A drone's arm folds downward at a hinge, and this sleeve locks it open. It is worked by a gloved hand, several times a day, in dust and spray residue.

Take x = 0 at the pivot, positive outboard. The fixed half has an M39 x 3 outside thread from x = -54 to -31, and behind it a 35 mm barrel back to a collar at x = -93. From x = -26 to -10 the two hinge halves lie on each other and form one round taper, 39.95 mm across at the inboard end and 41.4 at the outboard end. The moving half starts at x = -25.5 and must be quite free when the sleeve is back.

Thrust presses the halves together. The sleeve holds them against the arm's own weight: 0.87 kg, 298 mm out, at 3 g in a hard landing. 1,600 a year.

The arm's weight at 3 g gives 0.87 x 29.4 x 0.298 = 7.6 N m. The halves meet about 18 mm from the pivot, so 420 N tries to part them. In a snug sleeve that is 210 N of hoop pull per side, on 16 x 1.8 mm under a flute: 7 MPa.

I turn it from 6061-T6, with thread and taper in one chucking so that they run true, and hard-anodise it against daily wear. It is 48 mm long and 46 across, with 22 mm of thread engaged. The cone matches the hinge at 2.6 degrees a side, shallow enough to stay tight by friction. It starts at x = -32, which leaves 6 mm of further travel for wear.

Undone, the mouth has to move back 17.5 mm, and the collar allows 37. Twelve flutes, 0.9 mm deep, give a glove its grip, and they stop short of the mouth, where the wall is 2.2 mm. The 42 mm neck has only 1.5 mm over the thread, so it is the place to guard against dents.

The part in build123d (millimetres):

```python
"""Lock sleeve."""

from build123d import *

LEAD_IN = 0.5
THREAD_D = 39
SLEEVE_X, SLEEVE_D, SLEEVE_NECK_D, SLEEVE_NECK_X = (-56, -8), 46, 42, (-50, -41)
CONE_X, CONE_D = -32, (39.4, 41.6)  # 2.6 degrees a side, so it locks itself; 6 mm of it are spare for thread play and wear
FLUTES, FLUTE_D, FLUTE_DEPTH, FLUTE_END_X = 12, 10, 0.9, -19
DOWN = (Align.CENTER, Align.CENTER, Align.MAX)


def outline(points, plane=Plane.XY):
    with BuildSketch(plane) as sketch:
        with BuildLine():
            Polyline(points, close=True)
        make_face()
    return sketch.sketch


def turned(profile, axis=Axis.Z, mode=Mode.ADD):
    """Revolves points (radius, z) about Z, or (x, radius) about X."""
    return revolve(outline(profile, Plane.XZ), axis, mode=mode)


def cone_r(x):
    """Radius at x of the taper, the same in the sleeve and on both hinge halves."""
    return (CONE_D[0] + (CONE_D[1] - CONE_D[0]) * (x - CONE_X) / (SLEEVE_X[1] - CONE_X)) / 2


(start, end), r = SLEEVE_X, SLEEVE_D / 2
with BuildPart() as sleeve:
    turned([(start, THREAD_D / 2), (start, SLEEVE_NECK_D / 2 - LEAD_IN), (start + LEAD_IN, SLEEVE_NECK_D / 2), (SLEEVE_NECK_X[0], SLEEVE_NECK_D / 2),
            (SLEEVE_NECK_X[1], r), (end - LEAD_IN, r), (end, r - LEAD_IN), (end, cone_r(end)), (CONE_X, cone_r(CONE_X)), (CONE_X, THREAD_D / 2)], Axis.X)
    for k in range(FLUTES):
        with Locations(Rot(k * 360 / FLUTES, 0, 0) * Pos(FLUTE_END_X, 0, r - FLUTE_DEPTH + FLUTE_D / 2) * Rot(0, 90, 0)):
            Cylinder(FLUTE_D / 2, FLUTE_END_X - start, align=DOWN, mode=Mode.SUBTRACT)
            Sphere(FLUTE_D / 2, mode=Mode.SUBTRACT)

result = sleeve.part
```
